- Floor of a benchtop vacuum oven's cabinet. It carries the chamber and ties the cabinet together.
- Datum: its underside, at mid-width; y runs back from the cabinet's front.
- Side walls: inner faces 593 mm apart. Front frame ends at y = 2, rear covers begin at y = 394.
- Four feet: M5 screws at x = ±250, y = 22 and 359.
- Two runners at x = -100.5 and 227.5: M5 screws at y = 20 and 376. The chamber's M5 screws pass up at y = 35 and 200.
- Control panel: M4 weld studs at x = -266 and -186, 24 mm up. Their flanges, 5.5 mm across and 0.8 mm thick, sit in the floor's holes. Studs and chamber screws may be 1 mm out.
- Rear covers: 3.5 mm tapping screws at x = -164.5, -135, 65 and 265, 9.5 mm up.
- The chamber's feet slide in over the rear edge at 16.5 mm.
- Load on the runners: 22 kg chamber plus 200 N of samples, about 420 N.
- 1,000 a year, indoors.

The floor has to meet walls on all sides, carry 420 N and still let the chamber slide in from behind. A shallow tray does this in one piece: 1.5 mm DC01 steel, laser cut and bent, then powder coated with the welded cabinet.

It measures 593 x 392 mm, and all four edges turn up 16 mm. These lips stiffen the sheet and give flat faces to weld to the walls and front frame. The rear lip holds four 2.7 mm pilots for the tapping screws, and passes 0.5 mm below the chamber's feet.

The panel's studs lie above the front lip, so an ear 100 mm wide rises there to 33 mm.

Feet and runner screws get 5.5 mm holes. The chamber's screws get 7 mm and the panel's studs 7.5 mm. For welding errors this leaves the screws and the studs' 5.5 mm flanges 1 mm of play all round. Holes of 7 mm would leave the flanges only 0.75 mm, which is 0.25 mm short. The studs' nuts, with 10 mm flanges, still cover the 7.5 mm holes, by 0.25 mm at the narrowest when a stud is 1 mm out. Inside bend radii are 1.5 mm, one thickness, and the corners are relieved for the brake.

The model, in build123d:

```python
"""Base."""

from build123d import *

CAB_W, CAB_H = 595, 440
CAB_D = 394
FOOT_H = 20
FOOT_X, FOOT_Y = 250, (22, 359)
SHELL_T, FRAME_T, SHEET_T = 1, 2, 1.5
LIP, LIP_SCREW = 16, 9.5  # height of all four lips; distance of the rear screws from the cabinet's edges
MID_Z = FOOT_H + CAB_H / 2
PARTITION_X = -156  # its face to the control bay
PILOT = 2.7
CLEAR = {3.5: 4, 4: 4.5, 5: 5.5, 6: 6.6, 8: 9, 10: 10.5}
ROOMY = 7
STUD_HOLE = 7.5  # leaves the panel studs' 5.5 mm flanges 1 mm all round
CX = 63.5  # middle of chamber, door and window
ROOM_W = 300
WALL = 2.5
SIDE_X = ROOM_W / 2 + WALL
RIB_H = 25
LEG_W = 30
LEG_HOLE = 16
LEG_Y = (35, 200)
RUNNER_L = 380
RUNNER_Y = 198
PANEL_X = -226
PANEL_STUD_X, PANEL_STUD_Z, EAR = 40, 196, 33
UP = (Align.CENTER, Align.CENTER, Align.MIN)
SIDES = (-1, 1)
FEET = [(s * FOOT_X, y) for y in FOOT_Y for s in SIDES]
LEGS = [(s, y) for y in LEG_Y for s in SIDES]
LEG_X = SIDE_X + RIB_H + WALL
RUNNER_X = LEG_X - LEG_HOLE
RUNNER_TAPS = (LEG_Y[0] - LEG_W / 2, RUNNER_Y + RUNNER_L / 2 - 12)  # the front screw stands proud, to stop and centre the chamber
PADS = [(CX + s * RUNNER_X, y) for s, y in LEGS]
RUNNER_SCREWS = [(CX + s * RUNNER_X, y) for y in RUNNER_TAPS for s in SIDES]
PANEL_STUDS = [(PANEL_X + s * PANEL_STUD_X, MID_Z + v * PANEL_STUD_Z) for v in SIDES for s in SIDES]
EDGE_X, LOW_Z, HIGH_Z = CAB_W / 2 - LIP_SCREW, FOOT_H + LIP_SCREW, FOOT_H + CAB_H - LIP_SCREW
TAB_X, TAB_Z = PARTITION_X + SHELL_T - LIP_SCREW, 185
PORT_SCREWS = [(-EDGE_X, 60), (-EDGE_X, TAB_Z), (TAB_X, LOW_Z), (TAB_X, TAB_Z)]
COVER_SCREWS = [(-EDGE_X, 225), (-265, HIGH_Z), (0, HIGH_Z), (265, HIGH_Z), (EDGE_X, MID_Z), (265, LOW_Z), (65, LOW_Z), (-135, LOW_Z)]


def nearest(shapes, point):
    return min(shapes, key=lambda shape: (shape.center() - Vector(point)).length)


def folded(plane, points, t, width):
    """Bent sheet, centred on the plane: the metal lies left of the line through the points; inside radius t."""
    line = [Vector(p) for p in points]
    left = [(b - a).normalized().rotate(Axis.Z, 90) for a, b in zip(line, line[1:])]
    other = [p + (m + n) * (t / (1 + m.dot(n))) for p, m, n in zip(line, left[:1] + left, left + left[-1:])]
    with BuildPart() as sheet:
        with BuildSketch(plane) as section:
            Polygon(*line, *other[::-1], align=None)
            for p, q, m, n in zip(line[1:], other[1:], left, left[1:]):
                outside, inside = (p, q) if m.cross(n).Z > 0 else (q, p)
                fillet(nearest(section.vertices(), inside), t)
                fillet(nearest(section.vertices(), outside), 2 * t)
        extrude(amount=width / 2, both=True)
    return sheet.part


def lip_holes():
    """Stud holes in the front flanges and screw pilots in the rear ones, from the cabinet's lower front edge."""
    with BuildPart() as holes:
        for y, d, places in ((FRAME_T, STUD_HOLE, PANEL_STUDS), (CAB_D, PILOT, COVER_SCREWS + PORT_SCREWS)):
            with Locations(*[(x, y, z - FOOT_H) for x, z in places]):
                Cylinder(d / 2, 3 * FRAME_T, rotation=(90, 0, 0))
    return holes.part


t, w, middle = SHEET_T, CAB_W / 2 - SHELL_T, (FRAME_T + CAB_D) / 2
with BuildPart() as base:
    add(folded(Plane.XZ.offset(-middle), [(-w, LIP), (-w, 0), (w, 0), (w, LIP)], t, CAB_D - FRAME_T - 6 * t))
    add(folded(Plane.YZ, [(FRAME_T, LIP), (FRAME_T, 0), (CAB_D, 0), (CAB_D, LIP)], t, 2 * w - 6 * t))
    with Locations((PANEL_X, FRAME_T + t / 2, LIP)):
        Box(2 * PANEL_STUD_X + 20, t, EAR - LIP, align=UP)  # ear for the control panel
    add(lip_holes(), mode=Mode.SUBTRACT)
    for d, places in ((CLEAR[5], FEET + RUNNER_SCREWS), (ROOMY, PADS)):
        with Locations(*places):
            Hole(d / 2)

result = base.part
```
